A service hatch in the lid of a swimming robot needs a seal that stays on the lid when the hatch is lifted.

- It sits round a raised coaming, 66 x 37 mm outside with 4 mm corners and 2 mm high.
- The closed hatch leaves it a space 4.6 mm wide, measured outward from the coaming, and 2.3 mm high.
- Eight M3 screws pull the hatch down onto metal stops, so that height is fixed.
- It must seal against 0.2 bar from inside and 1 m of chlorinated pool water from outside.
- The hatch is opened now and then for service, and the seal is used again.
- Five are needed a year, and there is no budget for a mould.

With no mould, a flat ring cut from sheet is the cheap way, and EPDM stands up to chlorinated water. The space is 2.3 mm high, so I take 3 mm sheet: (3 - 2.3) / 3 gives 23% of squeeze, enough to take up small errors in two printed and painted faces.

The ring is 3 mm wide. Its section of 9 mm² goes into a space of 4.6 x 2.3 = 10.6 mm², so it fills 85% and has somewhere to spread. A ring 4 mm wide would need 12 mm² and would hold the hatch off its stops.

The inside is 65.6 x 36.6 mm, 0.2 mm a side smaller than the coaming. It is stretched on and grips, so it needs no glue and stays in place when the hatch comes off. The corners follow the coaming's, to keep the width even all round.

The part in FreeCAD (millimetres):

```python
"""Hatch gasket."""

import FreeCAD as App
import Part
from FreeCAD import Vector

OPENING = (62, 33)
COAMING = 2
GASKET_W, GASKET_T, GASKET_GRIP = 3, 3, 0.2  # it is stretched over the coaming, which holds it in place


def round_coaming(out):
    """The outline of the lid's coaming, grown by out."""
    radius = 2 * COAMING + out
    x, y = [side / 2 + COAMING + out - radius for side in OPENING]
    corners = [(x, y, 0), (-x, y, 90), (-x, -y, 180), (x, -y, 270)]
    arcs = [
        Part.makeCircle(radius, Vector(cx, cy, 0), Vector(0, 0, 1), angle, angle + 90)
        for cx, cy, angle in corners
    ]
    edges = []
    for i, arc in enumerate(arcs):
        edges.append(Part.makeLine(arcs[i - 1].Vertexes[-1].Point, arc.Vertexes[0].Point))
        edges.append(arc)
    return Part.Face(Part.Wire(edges))


outer, inner = round_coaming(GASKET_W - GASKET_GRIP), round_coaming(-GASKET_GRIP)
height = Vector(0, 0, GASKET_T)
gasket = outer.extrude(height).cut(inner.extrude(height))

result = gasket
Part.show(result)
```
